Under the outlets of a drinks machine hang trays that catch drips of tea, syrup and melted ice. Each needs a grid that keeps things out of the liquid and lifts out for washing.

- The tray is 497 mm long and 122 mm wide inside, with a flat floor and walls 68.5 mm high above it. Its bends have an inner radius of 1.5 mm.
- Two tapping screws hold the tray by its back wall, 190 mm left and right of the centre. Their points stand 6.5 mm into the tray, 50.5 mm above the floor.
- The drain lies flush in the floor, on the long middle line, 107 mm left of the centre. It must stay uncovered, with at least 25 mm of free height for liquid under the grid.
- A full cup of 0.8 kg with a 60 mm base may be put down anywhere on the grid.
- Staff take it out daily without tools, and wash it with hot water and detergent.
- 600 a year.

Folding both long edges down turns a flat sheet into a bridge that stands by itself, so the grid needs no feet, welds or screws. It is 1.5 mm stainless steel, because its white coating can chip in daily washing and the metal underneath must not rust.

The grid is 490 × 105 mm and 35 mm high. That leaves 3.5 mm at each end and 8.5 mm at each side, so it drops in easily and stands clear of the tray's bends. At the screw points only 2 mm are left at the back, but with the 8.5 mm in front the grid still passes them. The bare points can cut a hand that reaches for the grid: before use they must get plastic caps that stand at most 8 mm out from the wall, which leaves 9 mm of play in all. The model doesn't include these caps yet. Below the top there are 33.5 mm for liquid, and the drain lies open between the legs. What runs down outside a leg gets to the drain round its ends.

Three rows hold 15 slots of 50 × 11 mm, 13 round holes of 12 mm and two of 25 mm. Slots and holes alternate, and the middle row is shifted by half a pitch, so at least 14 mm of metal stays between openings, and 7.5 mm beside the two large holes. A 60 mm cup base can't tip into any of them.

The two large holes, the first and the last of the middle row, are finger holes by which the grid is lifted out: a finger needs about 20 mm, and the other openings are at most 12 mm wide. A cup still stands safely over them. Things under 25 mm can fall through these two, and staff pick them out of the tray when the grid is off.

CAD program (CadQuery, mm):

```python
"""Drip grid."""

import cadquery as cq

SKIN = 1.5
TRAY_L = 500
TRAY_W = 125

y, high = TRAY_W / 2 - 10, 35

# Bends have one thickness of inner radius.
inside = (
    cq.Workplane("XY")
    .box(TRAY_L - 10, 2 * (y - SKIN), high - SKIN, centered=(True, True, False))
    .edges("|X and >Z")
    .fillet(SKIN)
)
grid = (
    cq.Workplane("XY")
    .box(TRAY_L - 10, 2 * y, high, centered=(True, True, False))
    .edges("|X and >Z")
    .fillet(2 * SKIN)
    .cut(inside)
)

for row in (-1, 0, 1):
    shift = 45 * (row == 0)
    grid = (
        grid.faces(">Z")
        .workplane(origin=(0, 0, high))
        .pushPoints([(90 * k - 200 + shift, 30 * row) for k in range(5)])
        .slot2D(50, 11)
        .cutBlind(-SKIN)
        .faces(">Z")
        .workplane(origin=(0, 0, high))
        .pushPoints([(90 * k - 155 - shift, 30 * row) for k in range(5)])
        .hole(12)
    )

# the middle row's first and last hole are widened for a finger
grid = (
    grid.faces(">Z")
    .workplane(origin=(0, 0, high))
    .pushPoints([(-200, 0), (160, 0)])
    .hole(25)
)

result = grid
```
